- One of two side plates by which a robot's hand swings on its wrist. The other side has the drive; this one only supports, and a small belt runs along its outer face.
- Datum: the swing axis and the plate's inner face; x toward the tool.
- At x 0: a ball bearing, 40 × 52 × 7 mm, on a 40 mm journal of the wrist.
- At x 75: a 38 mm round pilot on the hand's housing, with two M6 threads at x 100, ±18 mm, and a 6 mm dowel at x 100.
- From x 120 on, a cap on the hand stands up to 4 mm over the inner face.
- A belt tensioner turns on an M5 screw at x 51.5, 24.5 mm to one side.
- A cover over the belt is held by four 2.9 mm tapping screws, put in from the inner face at x 38, ±42 mm and x 70, ±37 mm.
- Bearing load about 600 N in motion. The axis is set by lining up two 3 mm gauge pins: one in the wrist, and one in this plate's edge at x 0, on the side away from the tensioner.
- 40 a year.

This is a flat plate with accurate bores, so it is laser-cut from 10 mm aluminium 6061 and then bored and drilled. The bearing sets the thickness: 7 mm for its seat, and 3 mm left as a shoulder with a 48 mm opening, which holds the outer ring while the journal's end passes through.

The outline is a band round two circles, 56 mm radius at the swing axis and 41 mm at x 96. It leaves 30 mm of metal round the bearing. At 600 N the stress hardly counts.

The bearing is pressed into the plate and floats on the journal, so the drive side alone fixes the hand sideways. The 38 mm bore centres the plate on the hand, the dowel clocks it, and two sunk M6 screws hold it.

The inner face is milled 4.5 mm deep from x 119 to clear the cap. Four 3.4 mm holes take a belt cover's screws from behind, and a 3 mm hole in the edge takes the plate's gauge pin.

The part in build123d (millimetres):

```python
"""Belt cheek."""

import math
from collections import namedtuple
from build123d import *

PITCH = {3: 0.5, 4: 0.7, 5: 0.8, 6: 1, 8: 1.25, 10: 1.5, 12: 1.75, 16: 2, 20: 2.5}
CLEAR = {3: 3.4, 4: 4.5, 5: 5.5, 6: 6.6, 8: 9, 10: 11, 12: 13.5, 16: 17.5, 20: 22}
SINK = {3: 6, 4: 8, 5: 10, 6: 11, 8: 15, 10: 18, 12: 20}
STOCK = 3
LEAD_IN = 0.5
PRESS = 0.02
CHEEK_DOWEL = (6, 16)
WRIST_ZERO_PIN = 3
Pulley = namedtuple("Pulley", "pitch teeth bore flanged", defaults=[True])
PULLEY_HAND = Pulley(3, 30, 10)
NOSE_X = 120
CROSS_X = 75
CHEEK_T = 10
CHEEK_OUTLINE = [(0, 0, 56), (96, 0, 41)]
CHEEK_BOLTS = [(100, -18), (100, 18)]
CHEEK_PILOT = 38
COVER_SCREWS = [(x, s * z) for x, z in ((38, 42), (70, 37)) for s in (-1, 1)]
IDLER_D = 19
IDLER_ARM = 14
BELT_CHEEK_DOWELS = [(100, 0)]
BEARINGS = {"6201": (12, 32, 10), "6304": (20, 52, 15), "61806": (30, 42, 7), "61808": (40, 52, 7)}


def polar(radius, angle):
    return radius * math.cos(math.radians(angle)), radius * math.sin(math.radians(angle))


def shifted(spots, u, v):
    return [(a + u, b + v) for a, b in spots]


def tangents(circles):
    """Start, middle and end of the arc that a band makes on each circle (x, y, r), counter-clockwise."""
    normals = [math.degrees(math.atan2(b[1] - a[1], b[0] - a[0]) - math.acos((a[2] - b[2]) / math.dist(a[:2], b[:2]))) for a, b in zip(circles, circles[1:] + circles[:1])]
    return [shifted([polar(r, normals[k - 1] + (normals[k] - normals[k - 1]) % 360 * f) for f in (0, 0.5, 1)], x, y) for k, (x, y, r) in enumerate(circles)]


def hull(circles, inset=0):
    arcs = tangents([(x, y, r - inset) for x, y, r in circles])
    return Face(Wire([e for k, arc in enumerate(arcs) for e in (Edge.make_line(arcs[k - 1][2], arc[0]), Edge.make_three_point_arc(*arc))]))


def outline(corners, radius=0):
    """A polygon, with its corners rounded."""
    area = sum(a[0] * b[1] - b[0] * a[1] for a, b in zip(corners, corners[1:] + corners[:1]))
    face = Face(Wire.make_polygon(corners if area > 0 else corners[::-1]))
    return face.fillet_2d(radius, face.vertices()) if radius else face


def span(u0, u1, v0, v1, radius=0):
    return outline([(u0, v0), (u1, v0), (u1, v1), (u0, v1)], radius)


def panel(width, height, radius=0):
    return span(-width / 2, width / 2, -height / 2, height / 2, radius)


def oblong(width, length):
    """Round-ended, along y."""
    return hull([(0, s * (length - width) / 2, width / 2) for s in (-1, 1)])


def prism(face, z0, z1, plane=Plane.XY, mode=Mode.ADD, taper=0):
    """Extrudes a sketch from z0 to z1 along the plane's normal."""
    return extrude(plane.offset(z0) * face, amount=abs(z1 - z0), dir=plane.z_dir * math.copysign(1, z1 - z0), taper=taper, mode=mode)


def tube(bore, d, z0, z1):
    return [(bore / 2, z0), (d / 2, z0), (d / 2, z1), (bore / 2, z1)]


Cut = namedtuple("Cut", "name kind places d depth over pitch", defaults=[0])


def at(side, level, spots=((0, 0),)):
    """Places on the face that looks toward side ("+Z", "-Y", ...); a spot gives the other two coordinates, in order."""
    k = "XYZ".index(side[1])
    normal = [int(side[0] + "1") * (i == k) for i in range(3)]
    return [Plane((*spot[:k], level, *spot[k:]), x_dir=(0, 1, 0) if k == 0 else (1, 0, 0), z_dir=normal).location for spot in spots]


def radial(angle, z, radius):
    return Rot(0, 0, angle) * at("+X", radius, [(0, z)])[0]


def faced(name, places, size, over=STOCK + 1):
    """Clears a circle or a (width, height) rectangle down to the face."""
    return Cut(name, "face", places, size, 0, over)


def seat(name, places, d, depth):
    """A close bore with a lead-in: H7, but N7 for the pressed bearing, whose seat is drawn 0.02 under its ring."""
    return Cut(name, "seat", places, d, depth, 0)


def bearing_seat(size, places, depth=None, fit=-PRESS):
    return seat(f"seat of bearing {size}", places, BEARINGS[size][1] + fit, depth or BEARINGS[size][2])


def reamed(name, places, d, depth):
    return Cut(name, "ream", places, d, depth, 0)


def sunk(name, places, d, depth, over=0):
    return Cut(name, "sink", places, d, depth, over)


def drilled(name, places, d, depth, over=0):
    return Cut(name, "drill", places, d, depth, over)


def tapped(name, places, m, depth, through=False, over=0, pitch=None):
    return Cut(name, "tap through" if through else "tap", places, m, depth, over, pitch or PITCH[m])


def cutter(cut):
    """What one feature takes away."""
    if cut.kind == "face" and isinstance(cut.d, tuple):
        return Solid.extrude(panel(*cut.d, 10), (0, 0, cut.over))
    if cut.kind == "keyseat":
        return Solid.extrude(Pos(0, 0, -cut.depth) * oblong(*cut.d), (0, 0, cut.depth + cut.over))
    if cut.kind == "spigot":
        r, far, h = cut.d[0] / 2, cut.d[1] / 2, cut.over
        profile = [(r, 0), (far, 0), (far, h), (r - LEAD_IN, h), (r, h - LEAD_IN)]
    elif cut.kind == "seat":
        profile = [(0, -cut.depth), (cut.d / 2, -cut.depth), (cut.d / 2, -LEAD_IN), (cut.d / 2 + LEAD_IN, 0), (0, 0)]
    elif cut.kind in ("tap", "ream"):
        core, full, deep = (cut.d - cut.pitch) / 2, *((cut.depth, cut.depth + 2 * cut.pitch) if cut.pitch else [cut.depth + 1] * 2)
        profile = list(dict.fromkeys([(0, -deep - core * math.tan(math.radians(20))), (core, -deep), (core, -full), (cut.d / 2, -full), (cut.d / 2, cut.over), (0, cut.over)]))
    else:
        profile = tube(0, cut.d, -cut.depth, cut.over)
    return Solid.revolve(Plane.XZ * outline(profile), 360, Axis.Z)


def machine(cuts):
    for cut in cuts:
        tool = cutter(cut)
        add([place * tool for place in cut.places], mode=Mode.SUBTRACT, clean=False)


def counterbored(name, places, m, thickness, deep=None):
    return [sunk(name + " heads", places, SINK[m], deep or m + 1), drilled(name, places, CLEAR[m], thickness)]


def pulley_r(p):
    return p.pitch * (p.teeth / (2 * math.pi) - 0.12)


IDLER_AT = (CROSS_X / 2, pulley_r(PULLEY_HAND) + 0.36 * PULLEY_HAND.pitch + IDLER_D / 2)
IDLER_SCREW = shifted([IDLER_AT], IDLER_ARM, 0)
BELT_CHEEK_CUTS = [  # z outward from the inner face
    sunk("journal way", at("-Z", 0), 48, CHEEK_T),
    bearing_seat("61808", at("-Z", 0)),
    seat("swing housing pilot", at("-Z", 0, [(CROSS_X, 0)]), CHEEK_PILOT, CHEEK_T),
    reamed("dowel", at("-Z", 0, BELT_CHEEK_DOWELS), CHEEK_DOWEL[0], CHEEK_T),
    faced("room for the nose cap", at("-Z", 4.5, [(NOSE_X + 19, 0)]), (40, 100), 4.5),
    drilled("cover screws", at("-Z", 0, COVER_SCREWS), 3.4, CHEEK_T),
    tapped("tensioner screw", at("-Z", 0, IDLER_SCREW), 5, CHEEK_T, through=True),
    *counterbored("cheek screws", at("+Z", CHEEK_T, CHEEK_BOLTS), 6, CHEEK_T, 6)]
CHEEK_ZERO = [reamed("A5 zero", [radial(-90, CHEEK_T / 2, CHEEK_OUTLINE[0][2])], WRIST_ZERO_PIN, 5)]  # its pin lines up with the wrist's when the hand points straight ahead
face = hull(CHEEK_OUTLINE)
z0 = 0
z1 = CHEEK_T
cuts = BELT_CHEEK_CUTS + CHEEK_ZERO

with BuildPart() as plate:
    prism(face, z0, z1)
    machine(cuts)

result = plate.part
```
